Two lithium cells keep a robot's position counts while its cabinet is off. They sit on a small board at the back of the base, under a lid that service staff open from outside. Positions are from the lid's centre, heights from the steel plate that carries it.

- Board: 90 x 70 mm, its centre at (-5, 0); its cable loop rises to 30 mm. A cable grommet, 11 mm across, lies at (46, 27).
- Plate: 6 mm thick, with M4 threads at (±40, ±42.5).
- Flat rubber gasket under the lid, 2.4 mm thick when squeezed.
- Room on the plate: 130 x 110 mm between screws and edges.
- IP54, near floor level, where boots and pallets knock against it.
- 200 pieces a year.

The lid must survive kicks and press evenly on its gasket. A moulded plastic lid would need a tool that 200 a year hardly repay, so it is sand cast in A356, then faced and drilled.

Outside it measures 114 x 96 mm and 32 high, and inside 104 x 74 mm and 28 deep. On the squeezed gasket that puts the ceiling 30.4 mm above the plate, just over the cable loop. The board has about 2 mm of air at its tightest edges, and 1 mm at the two corners between them, where the room is rounded. The walls have 1.2° of draft inside and out, and the top edge is rounded by 0.5 mm.

The end walls are 5 mm thick and the roof 4. The two long walls are 11 mm, because the four screw holes run down inside them over the full height. The screws therefore need no outside lugs, which a boot could break off, and M4 x 40 screws reach 4.8 mm into the plate with a thin washer under each head. The heads are also why the top edge is rounded so little: toward the outside the flat top ends 4.3 mm from a screw's axis, and a 7 mm head needs 3.5. A rounding of 2 mm would leave only 2.8. The rim of a 9 mm washer still reaches 0.2 mm past the flat, but the head presses well inside it.

CAD program (OpenSCAD, mm):

```openscad
// Battery lid, open side down; z = 0 is its faced underside, 2.4 mm above the plate.

$fn = 96;
eps = 0.01;

DRAFT = 1.2;
FACED = 2;  // faced off the underside; the draft starts that far below it
CLEAR = 4.5;  // M4 clearance hole

LID_SIZE = [114, 96, 32];
LID_CORNER = 8;
LID_EDGE = 0.5;  // small, so that the screws' heads sit on the flat
LID_ROOM = [104, 74, 28];
ROOM_CORNER = 4;
LID_SCREWS = [40, 42.5];

// How far a drafted wall has come in at a height
function inset(z) = (z + FACED) * tan(DRAFT);

module corners(x, y) {
    for (sx = [-1, 1], sy = [-1, 1])
        translate([sx * x, sy * y, 0])
            children();
}

module lid_body() {
    top = LID_SIZE[2];
    // centre of the top edge's rounding, in a corner's section
    edge_x = LID_CORNER - inset(top - LID_EDGE) - LID_EDGE / cos(DRAFT);
    edge_z = top - LID_EDGE;
    steps = 12;

    hull()
        corners(LID_SIZE[0] / 2 - LID_CORNER, LID_SIZE[1] / 2 - LID_CORNER)
            rotate_extrude()
                polygon([
                    [0, 0],
                    [LID_CORNER - inset(0), 0],
                    for (i = [0:steps])
                        let (a = DRAFT + (90 - DRAFT) * i / steps)
                            [edge_x + LID_EDGE * cos(a), edge_z + LID_EDGE * sin(a)],
                    [0, top]
                ]);
}

module lid_room() {
    hull()
        corners(LID_ROOM[0] / 2 - ROOM_CORNER, LID_ROOM[1] / 2 - ROOM_CORNER)
            translate([0, 0, -FACED])
                cylinder(h = LID_ROOM[2] + FACED, r1 = ROOM_CORNER, r2 = ROOM_CORNER - inset(LID_ROOM[2]));
}

difference() {
    lid_body();
    lid_room();
    corners(LID_SCREWS[0], LID_SCREWS[1])
        translate([0, 0, -eps])
            cylinder(h = LID_SIZE[2] + 2 * eps, d = CLEAR);
}
```
